The outer body of a drone's propeller blade. Two blades form a rotor of 1,574 mm that turns anticlockwise, seen from above.

Datum: the axis of the blade's pivot stud, 57 mm from the rotor's axis.
- The root lies between two 42 mm washers that are 17 mm apart.
- The body encloses a finished core of glass-filled nylon. The core's hub is 21 mm across, contains the stud's bore and is as high as the root. A collar of 31 to 38 mm round it is 11 mm high. Outward, the core is 4.8 mm thick at the shank and 2 mm at its end, 630 mm out. Small pips on it reach the blade's surface. So does a tab in the root, 2.8 mm wide and 3.8 mm high, which runs from the collar toward the rotor's axis: the core was filled through it.
- 1,540 rpm hovering, 2,000 at most; 111 N of lift hovering, 190 N at most.
- No flutter in that range.
- The maker's plastic sections stay within about 6 mm.
- 160,000 a year, in sun and spray.

At 160,000 a year the blade has to come out of a mould finished. I use PA6-GF30, the same as the core, so that the two can melt together where they meet. For that the core must go into the mould dry and preheated: melt at 280 °C brings the face of a core at 25 °C only to about 150 °C, and PA6 melts at 220 °C. Blades cut open must show which preheat is enough.

The 6 mm limit sets the thicknesses. The shank is 14.5 mm thick, which leaves 4.8 mm on each side of the core, and the root disc, 46 mm across, has 5.9 mm over the core's web. Where the core ends the blade is down to 6 mm, and it is solid from there to a 2.5 mm tip, 730 mm out.

Air meets the inner part more slowly, so that part is wider and steeper: 92 mm of chord at 17° of pitch, 195 mm out, easing to 6° at the tip. The shank is an oval that blends into a cambered aerofoil by 155 mm.

The aerofoil is thickest at 22% of its chord. That keeps mass and stiffness forward, which works against flutter; a spin test must confirm it. The trailing edge is 1.2 mm thick, so that the mould fills.

The model, in CadQuery:

```python
"""Blade CCW."""

import math
import cadquery as cq

DRAFT = 1.0
SEAM = 127  # where a round face closes, clear of the partings
STUD_R = 57
STUD_D = 12
ROOT_D = 46
ROOT_T = 17
ROTOR_D = 1574
BLADE_LAND, BLADE_CREST, BLADE_CAMBER = 1.2, 0.22, 0.04
SPAR_END, SPAR_SHARE, SPAR_HUB_D, SPAR_WEB, SPAR_RIM, SPAR_RIM_H = 630, 1 / 3, 21, 5.2, (31, 38), 11  # the blade is moulded over a spar, so that each shot is thin enough
PIP_D, PIP_ROWS = 4, (90, 195, 320, 480, 560)  # pips centre the spar in the second mould
BLADE_ROWS = [(0, 20, -20, 0, 14.5, 0, 0), (30, 20, -20, 0, 14.5, 0, 0), (60, 21, -22, 0, 14, 2, 0.1), (90, 23, -27, -0.5, 13.5, 7, 0.45),
              (120, 26, -38, -1.5, 13, 14, 0.85), (155, 29, -52, -2, 12.5, 17, 1), (195, 30, -58, -1.5, 12, 17, 1), (250, 30, -56, 0, 11.5, 15, 1),
              (320, 28, -52, 2, 10.5, 13, 1), (400, 26, -46, 5, 9.5, 11, 1), (480, 23, -41, 8.5, 8.5, 9, 1), (560, 20, -36, 12.5, 7, 8, 1),
              (630, 17, -32, 17, 6, 7, 1), (680, 14, -30, 20.5, 5, 6, 1), (710, 9, -29, 22.5, 4, 6, 1), (ROTOR_D / 2 - STUD_R, 0, -28, 24, 2.5, 6, 1)]


def sin(a):
    return math.sin(math.radians(a))


def tan(a):
    return math.tan(math.radians(a))


def rect(x0, x1, y0, y1):
    return [(x0, y0), (x1, y0), (x1, y1), (x0, y1)]


def pad(points, z, draft=DRAFT):
    """The outline extruded from the parting to z, narrowing by the draft."""
    return cq.Workplane("XY").polyline(points).close().extrude(z, taper=draft)


def pads(points, z0, z1, draft=DRAFT):
    """The outline drafted both ways from a parting."""
    return pad(points, z0, draft).union(pad(points, z1, draft))


def turned(profile):
    """The (radius, height) profile revolved."""
    return (
        cq.Workplane("XZ")
        .polyline(profile)
        .close()
        .revolve(360, (0, 0), (0, 1))
        .rotate((0, 0, 0), (0, 0, 1), SEAM)
    )


def pegs(d, z0, z1, draft=DRAFT):
    """A round drafted both ways from a parting; a negative draft gives a cored hole."""
    ends = [(d / 2 - abs(z) * tan(draft), z) for z in (z0, z1)]
    return turned([(0, z0), ends[0], (d / 2, 0), ends[1], (0, z1)])


def blade_skins(s, lead, trail, level, thick, pitch, foil, spar=False):
    """Points on the upper and the lower face: an oval shank that blends into a cambered aerofoil."""
    upper, lower = [], []
    front, back, share = (0.09 - 0.05 * foil, 0.91 - foil * (0.61 - 0.035 * thick), SPAR_SHARE) if spar else (0, 1, 1)
    for a in range(0, 361, 24):
        u = front + (back - front) * (math.radians(a) - 0.7 * sin(a)) / math.tau  # closer at the edges
        y, arch = lead + (trail - lead) * u, abs(4 * u * (1 - u))
        wing = math.sqrt(u / BLADE_CREST) * abs((1 - u) / (1 - BLADE_CREST)) ** ((1 - BLADE_CREST) / 2 / BLADE_CREST)
        half = share * (BLADE_LAND + (thick - BLADE_LAND) * (foil * wing + (1 - foil) * arch ** 0.3)) / 2
        z = level + y * tan(pitch) + foil * BLADE_CAMBER * (lead - trail) * arch
        upper.append(cq.Vector(s, y, z + half))
        lower.append(cq.Vector(s, y, z - half))
    return upper, lower


def curve(points):
    return cq.Edge.makeSpline(points, parameters=list(range(len(points))))


def blade_section(row, spar=False):
    upper, lower = blade_skins(*row, spar)
    return cq.Wire.assembleEdges([
        curve(upper),
        cq.Edge.makeLine(upper[-1], lower[-1]),
        curve(lower[::-1]),
        cq.Edge.makeLine(lower[0], upper[0]),
    ])


def blade_form():
    """The outside of blade and spar together."""
    form = cq.Workplane(obj=cq.Solid.makeLoft([blade_section(row) for row in BLADE_ROWS]))
    flat = pads(rect(0.6 - ROOT_D / 2, ROOT_D, -ROOT_D, ROOT_D), -ROOT_T, ROOT_T, draft=0.6)  # where the gate is trimmed
    root = pegs(ROOT_D, -ROOT_T / 2, ROOT_T / 2, draft=0.6).intersect(flat)
    return form.union(root).cut(pegs(STUD_D + 0.15, -ROOT_T / 2, ROOT_T / 2, draft=-0.55))


def spar_form():
    """Its hub and pips still stand out of the blade."""
    hub, (inner, outer), web, rim = SPAR_HUB_D / 2, (d / 2 for d in SPAR_RIM), SPAR_WEB / 2, SPAR_RIM_H / 2
    half = [(0, ROOT_T), (hub - 0.3, ROOT_T), (hub, web), (inner, web), (inner + 0.2, rim), (outer - 0.1, rim)]
    sections = [blade_section(row, spar=True) for row in BLADE_ROWS if row[0] <= SPAR_END]
    form = (
        cq.Workplane(obj=cq.Solid.makeLoft(sections))
        .union(turned([*half, (outer, 0), *((r, -z) for r, z in half[::-1])]))
        .union(pads(rect(-ROOT_D, -inner - 1, -1.4, 1.4), -1, 2.8))  # it brings the spar's gate to the outside
    )
    for row in BLADE_ROWS:
        if row[0] in PIP_ROWS:
            crest, belly = (skin[6] for skin in blade_skins(*row))
            form = form.union(pegs(PIP_D, -row[4], row[4], draft=2).translate((crest + belly) * 0.5))
    return form


result = blade_form().cut(spar_form())
```
